Needed: the toothed wheel through which a hardened steel worm turns a machine spindle, endlessly and in both directions.

- Worm: single right-hand thread, module 2, pitch radius 16, tip radius 18; the leads of its two flanks are 6.223 and 6.343 mm, and their angles 18.4 and 21.4 degrees. Its axis crosses the spindle's at 88 mm.
- Ratio 72:1.
- Steel hub: 80 mm seat, with a shoulder of 65 mm radius that ends 12 mm ahead of the worm's axis. The wheel may be fastened through it.
- Torque 225 N m for short spells, 130 steadily, at up to 22 rpm.
- The wheel enters the housing through a bore of 82 mm radius.
- Oil thrown up by the worm; the worm must outlast the wheel.
- Yearly number: 300.

Sliding against hardened steel calls for tin bronze, CuSn12, which wears before the worm does. The 72 teeth at module 2 give a pitch radius of 72 mm, where 225 N m becomes 3.1 kN.

To spread that load the teeth are throated: they wrap the worm and touch it along lines. The rim radius of 75 enters the housing with 7 mm to spare. At that radius the tooth runs out of height 13 mm from the middle, so the 24 mm face uses nearly all there is.

Each side of a tooth follows its own flank of the worm. A plain hob can't cut that, but one with the worm's own two leads and flank angles can. After the throat is turned, this hob is fed straight in until the axes are 88 mm apart, and so cuts teeth that wrap the worm. Its tip radius is 18.5 mm, which leaves 0.5 mm under the worm's tips. At 300 wheels a year it is worth its price.

The ring is shrunk on its 80 mm seat. Six 9 mm screw holes and two 8 mm dowel holes lie on a 50 mm radius; the dowels alone would carry 2.25 kN each, or 45 MPa. About 15 mm of bronze remains between holes and tooth roots.

The model, in CadQuery:

```python
"""Worm wheel. Throated: its teeth wrap the worm, and touch it along lines from face to face.

z runs forward along the spindle's axis; the worm's axis lies at z = -80.
"""

from math import acos, atan2, cos, hypot, pi, radians, sin, sqrt, tan
import cadquery as cq

CENTRE = 160
CLEAR = {4: 4.5, 5: 5.5, 6: 6.6, 8: 9, 12: 13.5}
BARREL_R = 40
HUB_BOLTS = (50, 6, 30)
HUB_PINS = (50, 2, 60)
WORM_X = -80
WORM_Z = 72
MODULE = 2
TEETH = 72
WHEEL_W = 24
WORM_R = 16
BACKLASH = 0.04
WHEEL_X = WORM_X + WHEEL_W / 2
LEAD, LEAD_STEP, CENTRES = pi * MODULE, 0.06, CENTRE - WORM_Z
THROAT_R, RIM_R = WORM_R - MODULE, MODULE * (TEETH / 2 + 1.5)
THROAT_W = 2 * sqrt(THROAT_R ** 2 - (CENTRES - RIM_R) ** 2)
BORE_CHAMFER = 1
FLANKS = [(way, LEAD + way * LEAD_STEP, acos(cos(radians(20)) * LEAD / (LEAD + way * LEAD_STEP))) for way in (-1, 1)]


def flank_at(flank, radius, turns):
    """Where a flank of the worm's groove lies, so many turns from the mesh."""
    way, lead, angle = flank
    return turns * lead + way * (LEAD / 4 + (radius - WORM_R) * tan(angle))


def wheel_flank(flank, radius, off):
    """The angle from a tooth's middle to its flank, so far off the wheel's middle plane: what the worm's flank leaves standing as it rolls by."""
    way, lead, _ = flank
    rolling, deepest, left = lead * TEETH / 2 / pi, CENTRES - sqrt((WORM_R + 1.25 * MODULE) ** 2 - off ** 2), []
    for k in range(61):
        y = radius - (radius - deepest) * (k / 60) ** 2
        along = way * flank_at(flank, hypot(CENTRES - y, off), atan2(off, CENTRES - y) / 2 / pi)
        left.append((along - BACKLASH / 2) / rolling - abs(acos(y / radius) - sqrt(radius ** 2 - y ** 2) / rolling))
    return way * min(left)


def wheel_gap(off):
    """A section of the gap between two teeth; its root follows the worm's tip."""
    at = lambda r, a: cq.Vector(r * cos(a), r * sin(a), WORM_X + off)
    root, low = (CENTRES - sqrt((WORM_R + k * MODULE) ** 2 - off ** 2) for k in (1.25, 1))
    radii = [low + 2.25 * MODULE * k / 4 for k in range(5)]
    fall, rise = ([at(r, tooth + wheel_flank(flank, r, off)) for r in radii] for flank, tooth in zip(FLANKS, (2 * pi / TEETH, 0)))
    bottom = at(root, atan2(fall[0].y + rise[0].y, fall[0].x + rise[0].x))
    return cq.Wire.assembleEdges([
        cq.Edge.makeSpline(fall[::-1], parameters=range(5)),
        cq.Edge.makeThreePointArc(fall[0], bottom, rise[0]),
        cq.Edge.makeSpline(rise, parameters=range(5)),
        cq.Edge.makeLine(rise[-1], fall[-1]),
    ])


gap = cq.Solid.makeLoft([wheel_gap((WHEEL_W + 1) * k / 6) for k in range(-3, 4)])

# One pitch of the wheel, from the middle of a tooth to the middle of the next
pitch = (
    cq.Workplane("XZ")
    .moveTo(RIM_R, WHEEL_X - WHEEL_W)
    .lineTo(RIM_R, WORM_X - THROAT_W / 2)
    .threePointArc((CENTRES - THROAT_R, WORM_X), (RIM_R, WORM_X + THROAT_W / 2))
    .lineTo(RIM_R, WHEEL_X)
    .lineTo(BARREL_R + BORE_CHAMFER, WHEEL_X)
    .lineTo(BARREL_R, WHEEL_X - BORE_CHAMFER)
    .lineTo(BARREL_R, WHEEL_X - WHEEL_W + BORE_CHAMFER)
    .lineTo(BARREL_R + BORE_CHAMFER, WHEEL_X - WHEEL_W)
    .close()
    .revolve(360 / TEETH, (0, 0, 0), (0, 1, 0))
    .cut(cq.Workplane(obj=gap))
    .solids()
    .val()
)

pitches = [pitch.rotate(cq.Vector(0, 0, 0), cq.Vector(0, 0, 1), 360 * k / TEETH) for k in range(1, TEETH)]
wheel = cq.Workplane(obj=pitch.fuse(*pitches, glue=True).clean())

for (radius, count, start), d in ((HUB_BOLTS, CLEAR[8]), (HUB_PINS, 8)):
    wheel = (
        wheel.copyWorkplane(cq.Workplane("XY", origin=(0, 0, WHEEL_X)))
        .polarArray(radius, start, 360, count)
        .hole(d)
    )

result = wheel
```
